- Fixed hollow axle on which a cable-carrying link swings. Two lines of 8 and 6 mm, with plugs of 13, pass through its middle.
- Datum: the floor of a round recess in the supporting part, 110 across and 8 deep, with six M6 threads on an 88 circle and a 40 hole in its middle.
- The link's face runs 14 above the datum. Two taper roller bearings, 50 × 72 × 15, stand there with 3 between them, 33 in all.
- A lock nut, M50 × 1.5 and 11 wide, sets their preload. A sealing washer of 57 bore closes the inner side.
- Radial load up to 600 N, slow swinging.
- Bare surfaces in a cleanroom must not rust.
- 80 a year.

The lines decide this pin, not the load. A 36 bore passes the plugs one after the other and leaves a 7 wall under the 50 mm bearings. 600 N at 16.5 from the shoulder is 10 N m, about 1 MPa.

The flange fills the recess, 109.8 across, and centres the pin there. It is 12 thick, so it ends 2 below the link's face, and the six M6 heads are sunk 6.5 so that nothing rubs. A 57 shoulder bridges those 2: it backs the first bearing and centres the sealing washer.

The 50 journal is held to h7, because the inner rings must slide as the nut sets the preload. A 3 wide relief ends the M50 × 1.5 thread beneath the outer bearing, so the nut always reaches the ring. Journal, shoulder and thread are turned in one chucking and so run true. 42CrMo4 gives a hard-wearing thread, and nickel plating keeps off rust.

The part in CadQuery (millimetres):

```python
"""Pivot pin. Z = 0 is the link's face, 14 above the datum, and Z points along the pin toward its nut."""

import cadquery as cq

WIDE_PLAY = 0.2
PIN_D = 50
PIN_BORE = 36
PIVOT_WIDTH = 15
PIVOT_LAND = 3
PIN_NUT = 11
PIVOT_STACK = 2 * PIVOT_WIDTH + PIVOT_LAND
PIN_FLANGE_D = 110
PIN_FLANGE = 12

flange = (
    cq.Workplane("XY", origin=(0, 0, -2 - PIN_FLANGE))
    .circle((PIN_FLANGE_D - WIDE_PLAY) / 2)
    .extrude(PIN_FLANGE)
    .edges("%CIRCLE")
    .chamfer(1)
)
shoulder = (
    cq.Workplane("XY", origin=(0, 0, -2))
    .circle(57 / 2)
    .extrude(2)
    .edges(">Z")
    .chamfer(0.8)
)
journal = (
    cq.Workplane("XY")
    .circle(PIN_D / 2)
    .extrude(PIVOT_STACK + PIN_NUT + 1)
    .edges(">Z")
    .chamfer(1)
)

# Hollow pin, with both ends of the bore chamfered
pivot_pin = (
    flange.union(shoulder)
    .union(journal)
    .faces(">Z")
    .workplane(origin=(0, 0, 0))
    .hole(PIN_BORE)
    .faces("<Z or >Z")
    .edges(cq.selectors.RadiusNthSelector(0))
    .chamfer(1)
)

# Thread relief
relief = (
    cq.Workplane("XY", origin=(0, 0, PIVOT_STACK - 3))
    .circle(PIN_D / 2 + 0.5)
    .circle((PIN_D - 2.3) / 2)
    .extrude(3)
)
pivot_pin = pivot_pin.cut(relief)

# Counterbored M6 clearance holes in the flange
result = (
    pivot_pin.copyWorkplane(cq.Workplane("XY", origin=(0, 0, -2)))
    .polarArray(88 / 2, 30, 360, 6)
    .cboreHole(6.6, 11, 6.5)
)
```
